Two cast covers close the sides of a robot forearm, and each needs a seal that survives a metre of water. That makes 6,000 seals a year. Both covers have the same outline.

Take the centre of the large end as datum, x toward that end. The rim is the tangent line round these circles: radius 34.5 mm at (0, 0), radius 30 at (-95, ±18) and (-200, ±18), radius 12 at (-242, ±20). The cover's wall is 1.8 mm thick at the rim; the casting opposite is flat. On one side of the arm that face is made up of two castings, and the rim crosses the joint between them at x = -105; it is 0.7 mm wide and filled with liquid gasket.

Six M3 screws stand at (-246.7, ±25.9), (-130, ±43.5) and (-25.9, ±34). Round each one the cover has a solid pad, 5.6 mm across, that holds the rim 1.0 mm off the casting. The seal should stay with the cover when it is taken off.

The gap is fixed at 1.0 mm by the pads, so the seal needs a soft material and a known thickness. I take closed-cell foam, 1.5 mm thick, which is squeezed by a third, with adhesive on the cover's side. A hard rubber sheet would need so much force that the 1.8 mm rim would bow up between its six screws.

The strip is 4 mm wide. It covers the whole rim and leaves 2.2 mm inside it, so it still seals when stuck on slightly off true. At each screw it widens into an eye of 8.9 mm with a 5.6 mm hole. The pad passes through and meets metal, and 1.65 mm of foam still surrounds it.

A steel-rule die cuts outline and holes in one stroke. The shape is symmetrical about its long axis, so one die serves both sides of the arm.

The model, in CadQuery:

```python
"""Forearm gasket. The centre of its large end, the brief's datum, lies at x = 440."""

import math
import cadquery as cq

FOREARM_LENGTH = 440
FOAM = 1.5
STOP_PAD = 2.6
FOREARM_KNEE = 345
FOREARM_COVER = [(198, -20, 12), (240, -18, 30), (FOREARM_KNEE, -18, 30), (FOREARM_LENGTH, 0, 34.5), (FOREARM_KNEE, 18, 30), (240, 18, 30), (198, 20, 12)]


def polar(radius, degrees):
    return radius * math.cos(math.radians(degrees)), radius * math.sin(math.radians(degrees))


def arcs(outline, inset=0.0):
    """Start, middle and end of each arc of an outline."""
    circles = [(u, v, r - inset) for u, v, r in outline]
    normals = [math.degrees(math.atan2(b[1] - a[1], b[0] - a[0]) - math.acos((a[2] - b[2]) / math.dist(a[:2], b[:2]))) for a, b in zip(circles, circles[1:] + circles[:1])]
    found = []
    for k, (u, v, r) in enumerate(circles):
        sweep_angle = (normals[k] - normals[k - 1]) % 360
        found.append([(u + du, v + dv) for du, dv in (polar(r, normals[k - 1] + share * sweep_angle) for share in (0, 0.5, 1))])
    return found


def contour(outline, inset=0.0):
    """The closed wire of an outline."""
    bends = arcs(outline, inset)
    start, middle, end = bends[0]
    wire = cq.Workplane("XY").moveTo(*start).threePointArc(middle, end)
    for start, middle, end in bends[1:]:
        wire = wire.lineTo(*start).threePointArc(middle, end)
    return wire.close()


# Screw places, 4.5 inside the outline
FOREARM_COVER_SCREWS = [(x, side * y) for side in (-1, 1) for x, y in ((193.3, 25.9), (310, 43.5), (414.1, 34))]
outline = FOREARM_COVER
width = 4
screws = FOREARM_COVER_SCREWS
size = 3

seal = contour(outline).extrude(FOAM).cut(contour(outline, width).extrude(FOAM))
eyes = cq.Workplane("XY").pushPoints(screws).circle(size / 2 + 2.95).extrude(FOAM)
holes = cq.Workplane("XY").pushPoints(screws).circle((size + STOP_PAD) / 2).extrude(FOAM)

result = seal.union(eyes).cut(holes)
```
